A servo motor's rotor turns on this part at up to 6000 rpm and delivers 1.18 N m at its front end, with 98 N across it 17 mm ahead of the motor's mounting face and 29 N along it. From that face, the 8 h6 end reaches 25 mm forward, 20 mm of it usable, with a 3 x 3 x 12 key 2 mm from the tip and 1.2 mm proud; a 9 x 20 x 6 bearing, inner ring 12.4 mm outside, sits from 0.2 mm ahead to 5.8 mm behind; a rotor core with a 9 mm bore spans 9.4 to 43.9 mm behind; and a 6 x 15 x 5 bearing spans 50 to 55 mm. An encoder hub with a 5.99 mm bore, 4.5 mm deep, is drawn against that last bearing by an M2.5 screw. The yearly need is 50,000.

Everything seats on one axis, so the part is turned from C45 bar and its seats are ground between centres. Bending stress peaks at the run-out under the front bearing's rear edge: 39 N from the rear bearing x 47.6 mm, on 8.6 mm diameter, gives 30 MPa.

An 11.5 mm collar separates front bearing and core. It stays below the inner ring's 12.4 mm, so it clears the shield. Diameters fall away from the collar both ways: the front bearing slides over the 8 mm end, and the core over a 7.6 mm neck and a 2 mm cone.

The bearing journals are 0.006 mm oversize for a light press. The core seat is 9.016 mm, so its fit carries the torque without a second key. Run-outs 0.9 mm wide and 0.2 mm deep let the wheel grind up to the shoulders for both bearings and the core. The keyway is 1.8 mm deep and 0.02 mm tight on the key. The tail ends at 59 mm, short of the hub's floor, so the screw pulls the hub on to the bearing.

CAD program (build123d, mm):

```python
"""Shaft."""

import math
from build123d import *

FRONT_BEARING = (9, 20, 6)
FRONT_BEARING_Y = -0.2
REAR_BEARING = (6, 15, 5)
REAR_BEARING_Y = 50
JOURNAL_TIGHT = 0.006
SHAFT_D, SHAFT_OUT, SHAFT_USABLE, SHAFT_CHAMFER = 7.995, 25, 20, 0.5
CENTRE_D = 2.8
KEY_W, KEY_L, KEY_FROM_TIP, KEYWAY_DEPTH, KEY_TIGHT = 3, 12, 2, 1.8, 0.02
KEY_Y = -SHAFT_OUT + KEY_FROM_TIP + KEY_L / 2
COLLAR_D, NECK_D, NECK_CONE, TAIL_Y = 11.5, 7.6, 2, 59
UNDERCUT_W, UNDERCUT_DEPTH = 0.9, 0.2  # run-outs for the grinding wheel
HUB_SCREW_D = 2.5
TAIL_TAP_DEPTH = 5
TAIL_TAP_ROOM = 1.4
TAIL_CENTRE = 0.35
ROTOR_Y = 9.4
CORE_COLLAR_L = 1.5
MAGNET_L = 33
ROTOR_L = CORE_COLLAR_L + MAGNET_L
CORE_BORE = 9
CORE_TIGHT = 0.016
BACK = (0, 1, 0)


def tan(degrees):
    return math.tan(math.radians(degrees))


def outline(corners, plane=Plane.XY):
    """A closed outline through (u, v) or (u, v, corner radius)."""
    with BuildSketch(plane) as sketch:
        points = [c[:2] for c in corners]
        turn = sum(a[0] * b[1] - b[0] * a[1] for a, b in zip(points, points[1:] + points[:1]))
        Polygon(*(points if turn > 0 else points[::-1]), align=None)
        for c in corners:
            if len(c) > 2:
                fillet(sketch.vertices().sort_by_distance((c[0], c[1], 0))[0], c[2])
    return sketch.sketch


FRONT_JOURNAL_D, REAR_JOURNAL_D, CORE_SEAT_D = FRONT_BEARING[0] + JOURNAL_TIGHT, REAR_BEARING[0] + JOURNAL_TIGHT, CORE_BORE + CORE_TIGHT
STEP_Y = SHAFT_USABLE - SHAFT_OUT
COLLAR_Y = FRONT_BEARING_Y + FRONT_BEARING[2]
ROTOR_END = ROTOR_Y + ROTOR_L

end, front, seat, rear = SHAFT_D / 2, FRONT_JOURNAL_D / 2, CORE_SEAT_D / 2, REAR_JOURNAL_D / 2
tip, centre = -SHAFT_OUT, CENTRE_D / 2
with BuildPart() as shaft:
    revolve(outline([
        (0, tip + centre / tan(30)), (centre, tip), (end - SHAFT_CHAMFER, tip), (end, tip + SHAFT_CHAMFER), (end, STEP_Y), (front - 0.2, STEP_Y), (front, STEP_Y + 0.4),
        (front, COLLAR_Y), (COLLAR_D / 2, COLLAR_Y), (COLLAR_D / 2, ROTOR_Y), (seat, ROTOR_Y), (seat, ROTOR_END), (NECK_D / 2, ROTOR_END + NECK_CONE),
        (NECK_D / 2, REAR_BEARING_Y), (rear, REAR_BEARING_Y), (rear, TAIL_Y - 0.4), (rear - 0.4, TAIL_Y), (0, TAIL_Y)]), Axis.Y)
    for r, y in ((front, COLLAR_Y - UNDERCUT_W), (seat, ROTOR_Y), (rear, REAR_BEARING_Y)):
        revolve(outline([(r - UNDERCUT_DEPTH, y), (r + 1, y), (r + 1, y + UNDERCUT_W), (r - UNDERCUT_DEPTH, y + UNDERCUT_W)]), Axis.Y, mode=Mode.SUBTRACT)
    with BuildSketch(Plane.XY.offset(end - KEYWAY_DEPTH)):
        with Locations((0, KEY_Y)):
            SlotOverall(KEY_L, KEY_W - KEY_TIGHT, rotation=90)
    extrude(amount=KEY_W, mode=Mode.SUBTRACT)
    with Locations(Plane((0, TAIL_Y, 0), z_dir=BACK)):
        CounterSinkHole(HUB_SCREW_D / 2, HUB_SCREW_D / 2 + TAIL_CENTRE, TAIL_TAP_DEPTH, counter_sink_angle=60)
        Hole((HUB_SCREW_D - 0.45) / 2, TAIL_TAP_DEPTH + TAIL_TAP_ROOM)

result = shaft.part
```
